Please design the pivot on the undriven side of a robot's crank. The crank swings back and forth between the prongs of a fork, and this piece joins it to the ball bearing in one prong.

All distances run outward from the crank's machined side face:
- The crank has a bore of 110 mm, 30 mm deep.
- The prong has a hole of 116 mm diameter from 5 to 32 mm.
- The bearing, 80 x 125 x 22, has its inner end at 32 mm. Its outer ring is pressed into the prong and can't slide.
- The middle of a flange that turns separately begins at 60 mm.

The crank is located along its axis by the drive on the other side, so this bearing must not be loaded endways. The worst radial load at the bearing is 30 kN. No drive torque passes through. The piece is never taken out in service.

A plain stepped plug does this, turned from C45 bar in one piece and left solid.

The crank end is 110.15 mm in diameter and fills the 30 mm deep bore. It has no screws; 0.15 mm of interference holds it. The joint carries no torque, but the load tilts the plug: 30 kN × 58 mm, from the middle of the bearing to the middle of the bore, is 1740 Nm. Over a depth of 30 mm that shifts the pressure at the bore's mouth by about 73 MPa. An interference of 0.06 mm would give only about 36 MPa in the crank's iron hub, 212 mm across, and at full load the joint could open on one side and work loose. With 0.15 mm it is about 90 MPa, and the joint stays closed. That takes at least 0.12 mm, so the tolerances of bore and plug may use up about 0.03 mm between them. The plug goes in chilled with liquid nitrogen, which shrinks this end by about 0.2 mm. The outer end is 79.98 mm, a sliding fit in the bearing.

Between them is a 92 mm neck, which clears the prong's 116 mm hole by 12 mm all round. Its shoulder stops at 31.5 mm, half a millimetre short of the bearing, so the shoulder can't push on the ring. A light press of 0.03 mm still could: as the drive sets the crank's position, it would drag the inner ring along with up to about 5 kN, and the outer ring can't follow. That is why the outer end slides in the ring. The end is at 52 mm, 8 mm clear of the turning flange.

The load acts 41 mm from the root of the neck: 30 kN × 41 mm on a 92 mm section gives about 16 MPa. The steel needs no hardening for that.

The part in build123d (millimetres):

```python
"""Crank journal."""

import math
from build123d import *

PRESS, SLIP = 0.15, 0.02  # on the diameter: added at the crank end, taken off in the bearing


def closed(spans):
    """A face from arcs (three points each) and single points, joined by lines."""
    edges = [Edge.make_three_point_arc(*s) for s in spans if len(s) == 3]
    edges += [Edge.make_line(a[-1], b[0]) for a, b in zip(spans, spans[1:] + spans[:1]) if (a[-1] - b[0]).length > 1e-6]
    face = Face(Wire.combine(edges)[0])
    return face if face.normal_at().Z > 0 else -face


def outline(*points, bevel=False):
    """A polygon of (u, v) or (u, v, corner radius); with bevel the third number is a chamfer."""
    spans = []
    for before, here, after in zip(points[-1:] + points[:-1], points, points[1:] + points[:1]):
        p = Vector(*here[:2])
        a, b = (Vector(*before[:2]) - p).normalized(), (Vector(*after[:2]) - p).normalized()
        half = math.radians(a.get_angle(b)) / 2
        if len(here) == 2:
            spans.append([p])
        elif bevel:
            spans += [[p + a * here[2]], [p + b * here[2]]]
        else:
            leg, rise = here[2] / math.tan(half), here[2] / math.sin(half) - here[2]
            spans.append([p + a * leg, p + (a + b).normalized() * rise, p + b * leg])
    return closed(spans)


def turned(*profile):
    """A body of revolution about z from (r, z) or (r, z, chamfer)."""
    with BuildPart() as lump:
        revolve(Plane.XZ * outline(*profile, bevel=True), Axis.Z)
    return lump.part


CRANK_BORE = 110
CRANK_JOURNAL = ((0, -30), ((CRANK_BORE + PRESS) / 2, -30, 1), ((CRANK_BORE + PRESS) / 2, 2, 1), (46, 2), (46, 31.5),
                 (40 - SLIP / 2, 31.5), (40 - SLIP / 2, 52, 1), (0, 52))

result = turned(*CRANK_JOURNAL)
```
